The right hip joint of a back-support frame needs its torso-side body. Origin on the hip axis; x down, y forward, z outward.

- Thigh housing: head of 14 mm radius, z ±13, turning through 120°. At rest its back flat faces 295° (from x toward y); fully bent, its nose flat faces -y. Both flats lie 14 mm from the axis. Stop both, the first softly.
- Cam: 8 mm thick about z = 0, tang from x = 12 to 22.5, back to y = -38, with 4 mm dowel holes at (17.5, -19) and (17.5, -32).
- Pivot pin: 10.03 mm seat, z = 13.5 to 17.5.
- Rod sleeve: 12 mm, along x at y = -26, from x = -22 to 8. Its 3 mm pin, at x = 4, points inward when square. It must set 0 to 70° outward and hold 20 Nm, adjustable from outside.
- Belt plate's stop: a 4 mm pin at radius 21, 258°, on the inner face.

Hip torque 17.3 Nm; 1,500 N on the cam. 250 a year.

Pivot, cam and rod must keep their places under 1,500 N, so I make one body of them, milled from 6061-T6 and anodised.

A block behind the housing's head holds the sleeve and the cam's tang. A 4 mm cheek, in one piece with it, reaches over the head at z = 13.5 and takes the pivot pin in a press fit; it also roofs the gap where a finger could go. The tang sits in an 8.1 mm slot on two dowels. Shared by distance from the axis, 17.3 Nm puts about 320 N on the farther one.

Two 6 mm rubber buffers, pressed into one 5.8 mm hole, meet the resting flat, with metal 1 mm behind. At full bend the nose meets the flat face at y = -14.

The sleeve's bore is slit 1 mm wide. Two M4 screws draw it shut; their counterbored heads are on the outer face. A 5 mm slot frees the jaw, takes the sleeve's pin, and stops it where the joint is square. Opposite, a 3.5 mm hole lets a punch drive the pin out.

The slit is cut by an 80 mm saw that stops with its centre at x = -18. The centre of a 50 mm saw, stopped at x = -12, would come within 6.4 mm of the block, and a 13 mm arbor with its collars needs about 11; the 80 mm saw leaves 22 mm, for collars of about 17 mm radius. It opens the bore as far as x = 2.7, past the near edge of the 5 mm slot at 1.5, so the jaw is free. At -12 its flatter arc would cut away the web between that slot and the tang's, beside the farther dowel; at -18 about 4.5 mm of it stays at x = 9.

CAD program (CadQuery, mm):

```python
"""Right cam carrier."""

import math
import cadquery as cq

ROLL_RANGE = 70
ROD_PIN_D = 3
PUNCH_HOLE_D = 3.5
SPRING_PIN_PRESS = 0.12  # the end of the sleeve's pin is drawn this much over its 3 mm hole
SOCKET_Y, SOCKET_D, SOCKET_TOP, SOCKET_END = -26, 12, -22, 8
CLAMP_SCREWS = [(-14, -37), (-4, -38)]
CLAMP_SINK = 4.5
SLIT_W, SLIT_SAW_D, SLIT_END_X = 1, 80, -18  # the saw's centre stays 22 off the block, which leaves room for its arbor and collars
ROLL_PIN_X = 4
ROLL_SLOT_W = 5  # the slot that frees the jaw takes the pin's end, and stops it where the hip joint is square
FAN_R, FAN_END, FAN_GAP, FAN_PROUD = 46, 23, 1, 0.5
TANG_X = 12
TANG_DOWELS = [(17.5, -19), (17.5, -32)]
DOWEL_D = 4
CHEEK_T, CHEEK_R, CHEEK_FACING = 4, 18.5, 150  # the carrier's outer wall, which holds the pivot pin and roofs the gap behind the head
BUFFER_D = 6
BUFFER_ALONG = 12
BUFFER_SQUEEZE = 0.2
AXLE_D = 10
BELT_PIN_R = 21
BELT_PIN_ANGLE = 258
BELT_PIN_D = 4
BELT_PIN_IN = 4.5
REST = 15
HOUSING_T = 26
HEAD_R = 14
BACK_FACING = 280
INNER_Z = -HOUSING_T / 2
CAM_T = 8


def sin(a):
    return math.sin(math.radians(a))


def cos(a):
    return math.cos(math.radians(a))


def polar(r, angle, along=0):
    """The point r out at that angle, and along further to the left."""
    return r * cos(angle) - along * sin(angle), r * sin(angle) + along * cos(angle)


FAN_TOP = HOUSING_T / 2 + FAN_PROUD
CHEEK_TOP = FAN_TOP + CHEEK_T
ROLL_SLOT_Z = -SOCKET_D / 2 * cos(ROLL_RANGE + math.degrees(math.asin(ROD_PIN_D / SOCKET_D)))
SOCKET_DRILLED = SOCKET_END + 1.5
TANG_SLOT_X, TANG_SLOT_W = TANG_X - 0.5, CAM_T + 0.1
SLIT_PATH = [(x, SOCKET_Y - SLIT_SAW_D / 2) for x in (SOCKET_TOP - SLIT_SAW_D / 2, SLIT_END_X)]  # of the saw's centre
ROLL_SLOT_ENDS = (-FAN_R - ROLL_SLOT_W, SOCKET_Y + (ROD_PIN_D + SPRING_PIN_PRESS - ROLL_SLOT_W) / 2)  # the y of its end's centres
BELT_PIN_AT = polar(BELT_PIN_R, BELT_PIN_ANGLE)
BUFFER_AT = polar(HEAD_R + BUFFER_D / 2 - BUFFER_SQUEEZE, BACK_FACING + REST, BUFFER_ALONG)


def carrier_fan():
    """A short fan behind the housing's head, with an open V below it. Its front face is the hip's stop in flexion."""
    back = BACK_FACING + REST
    r = HEAD_R + FAN_GAP
    height = FAN_TOP - INNER_Z
    return (
        cq.Workplane("XY", origin=(0, 0, INNER_Z))
        .moveTo(SOCKET_TOP, -HEAD_R)
        .lineTo(-math.sqrt(r**2 - HEAD_R**2), -HEAD_R)
        .threePointArc(polar(r, 270), polar(r, back))
        .lineTo(*polar(r, back, 60))
        .lineTo(60, -60)
        .lineTo(SOCKET_TOP, -60)
        .close()
        .extrude(height)
        .intersect(cheek(INNER_Z, height))
    )


def cheek(bottom, height):
    shift = FAN_END - CHEEK_R
    shoulder = (CHEEK_R - (SOCKET_TOP - shift) * cos(CHEEK_FACING)) / sin(CHEEK_FACING)
    middle, end = [(x + shift, y) for x, y in (polar(CHEEK_R, CHEEK_FACING / 2), polar(CHEEK_R, CHEEK_FACING))]
    plane = cq.Workplane("XY", origin=(0, 0, bottom))
    return (
        plane.moveTo(FAN_END, -60)
        .lineTo(FAN_END, 0)
        .threePointArc(middle, end)
        .lineTo(SOCKET_TOP, shoulder)
        .lineTo(SOCKET_TOP, -60)
        .close()
        .extrude(height)
        .edges("|Z")
        .edges(cq.selectors.NearestToPointSelector((SOCKET_TOP, shoulder, bottom + height / 2)))
        .fillet(8)
        .intersect(cq.Workplane("XY", origin=(0, 0, bottom)).circle(FAN_R).extrude(height))
        .edges("|Z")
        .filter(lambda e: e.Center().y < -FAN_R / 2)
        .fillet(6)
    )


carrier = carrier_fan().union(cheek(FAN_TOP, CHEEK_T))
top = cq.Workplane("XY", origin=(0, 0, CHEEK_TOP))
carrier = carrier.copyWorkplane(top).hole(AXLE_D)
carrier = carrier.copyWorkplane(top).pushPoints(TANG_DOWELS).hole(DOWEL_D)
carrier = carrier.cut(
    cq.Workplane("XY", origin=(TANG_SLOT_X, 0, 0)).box(FAN_R, 2 * FAN_R, TANG_SLOT_W, centered=(False, True, True))
)
carrier = carrier.cut(
    cq.Workplane("XY", origin=(*BUFFER_AT, INNER_Z)).circle((BUFFER_D - BUFFER_SQUEEZE) / 2).extrude(FAN_TOP - INNER_Z)
)
carrier = carrier.cut(cq.Workplane("XY", origin=(*BELT_PIN_AT, INNER_Z)).circle(BELT_PIN_D / 2).extrude(BELT_PIN_IN))

# the socket
r = SOCKET_D / 2
carrier = carrier.cut(
    cq.Workplane("XY", origin=(0, SOCKET_Y, 0))
    .polyline([(SOCKET_TOP, 0), (SOCKET_DRILLED, 0), (SOCKET_DRILLED, r), (SOCKET_TOP + 0.5, r), (SOCKET_TOP, r + 0.5)])
    .close()
    .revolve(360, (0, 0), (1, 0))
)
carrier = carrier.cut(
    cq.Workplane("XY", origin=(ROLL_PIN_X, sum(ROLL_SLOT_ENDS) / 2, ROLL_SLOT_Z))
    .slot2D(ROLL_SLOT_ENDS[1] - ROLL_SLOT_ENDS[0] + ROLL_SLOT_W, ROLL_SLOT_W, 90)
    .extrude(-HOUSING_T)
)
carrier = carrier.cut(cq.Workplane("XY", origin=(ROLL_PIN_X, SOCKET_Y, 0)).circle(PUNCH_HOLE_D / 2).extrude(HOUSING_T))

# the clamp's slit
(slit_x0, slit_y), (slit_x1, _) = SLIT_PATH
carrier = carrier.cut(
    cq.Workplane("XY", origin=((slit_x0 + slit_x1) / 2, slit_y, ROLL_SLOT_Z))
    .slot2D(slit_x1 - slit_x0 + SLIT_SAW_D, SLIT_SAW_D)
    .extrude(-SLIT_W)
)

# clear down to the slit, and tapped through the jaw
carrier = (
    carrier.copyWorkplane(top)
    .pushPoints(CLAMP_SCREWS)
    .cboreHole(4.5, 7.5, CLAMP_SINK, CHEEK_TOP - ROLL_SLOT_Z + SLIT_W / 2)
)
carrier = carrier.copyWorkplane(top).pushPoints(CLAMP_SCREWS).hole(4)

result = carrier
```
